- Backs up the fingers of a turned copper-alloy socket, so that they still grip their pin after years of warmth have relaxed the copper.
- The socket's barrel is 5.5 mm across. Two crossed slits, 0.5 mm wide, divide it into four fingers.
- A groove round the fingers takes the spring: 5.1 mm across its floor, 2.1 mm wide, centred 1.5 mm behind the mouth.
- The spring goes on over the mouth. Nothing stops it from turning in the groove afterwards.
- Around it is a plastic bore of 5.9 mm.
- A 3.6 mm pin enters a 3.52 mm throat and spreads each finger by 0.04 mm.
- Wanted: about 2 N on each finger. The contact carries 33 A at most, in up to 40 °C ambient.
- 24,000 pieces a year.

Warm copper slowly loses its spring force, and steel keeps it far better. So the grip comes from an open band of stainless spring steel 301, sheared from strip and wrapped over a mandrel. At 24,000 a year that suits a multi-slide.

The band is 0.2 mm thick and fills the groove flush with the 5.5 mm barrel. That leaves 0.2 mm a side in the plastic bore, and the fingers need 0.04 mm. It is 2 mm wide in a 2.1 mm groove.

It wraps 310°, with a short straight land of 0.25 mm at each end. The gap lets it open over the barrel. A finger spans about 79° (90° less the slit), so a gap of under 50° can't uncover one, whichever way the band turns.

The shape is drawn as fitted. Free, the band must be wound tighter than the groove, or it would not press: the same strip then wraps 335°, 25° more than drawn, round a bore of 4.7 mm. The 2 N a finger is an estimate to be tested.

The model, in build123d:

```python
"""Contact spring. An open band of steel; it keeps about 2 N on each finger when the warm copper has relaxed."""

from build123d import *

BARREL_D = 5.5
BAND_T = 0.2
BAND_W = 2
BAND_LAND = 0.25
BAND_WRAP = 310
BAND_BORE = BARREL_D - 2 * BAND_T


def middle(pair):
    return (pair[0] + pair[1]) / 2


def span(pair):
    return pair[1] - pair[0]


def about(centre, size):
    return (centre - size / 2, centre + size / 2)


def panes(plane, boxes, radius=0):
    """Rectangles, each given by its two ranges."""
    with BuildSketch(plane) as sketch:
        for us, vs in boxes:
            with Locations((middle(us), middle(vs))):
                if radius:
                    RectangleRounded(abs(span(us)), abs(span(vs)), radius)
                else:
                    Rectangle(abs(span(us)), abs(span(vs)))
    return sketch.sketch


with BuildPart() as spring:
    revolve(panes(Plane.XZ, [((BAND_BORE / 2, BARREL_D / 2), about(0, BAND_W))]), Axis.Z, BAND_WRAP)
    for end in spring.faces().sort_by(SortBy.AREA)[:2]:
        extrude(end, BAND_LAND)

result = spring.part
```
